When a crusher's casing is opened or closed, one hydraulic cylinder pulls or pushes on the rear of the welded skid with up to 31 kN, and two of these pieces side by side must pass that thrust into two cross members. The cross members are I-sections with web faces 583 mm apart and 326 mm between their flanges, which reach 64 mm inward from each web; the cylinder's pin is 130 mm above the top of the rear one and 19 mm in front of its web, held between two lugs 27 mm apart. The skid stands outdoors, and 120 pieces are needed a year.

The pin is high above the skid, so the thrust mostly tries to roll the rear cross member over. An open I-section is weak in twist, and I need a deep tie to the other one.

I use a plain rectangle of 12 mm S235, 583 x 326 mm, cut from plate and welded to both webs and to the flanges above and below. The pin is about 305 mm above the tie's mid-height, so the moment is 31 x 0.305 = 9.5 kN m. Two plates of this depth have a section modulus of 425 cm³, which gives 22 MPa, and the direct thrust adds 4 MPa. The cross members then answer with an upward and a downward force of about 16 kN. Each plate stands under one lug, so the thrust doesn't have to cross an unsupported flange.

CAD program (OpenSCAD, mm):

```openscad
// Spine. Takes the cylinder's thrust from its lugs into two cross members

$fn = 96;

PLATE = 12;
SKID_L = 2700;
DECK = 350;
BEAM_W = 140;
CROSS_X = [0, 1965, SKID_L - BEAM_W];

x0 = CROSS_X[1] + (BEAM_W + PLATE) / 2;
y0 = PLATE;
x1 = CROSS_X[2] + (BEAM_W - PLATE) / 2;
y1 = DECK - PLATE;
thickness = PLATE;

translate([x0, y0, 0])
    cube([x1 - x0, y1 - y0, thickness]);
```
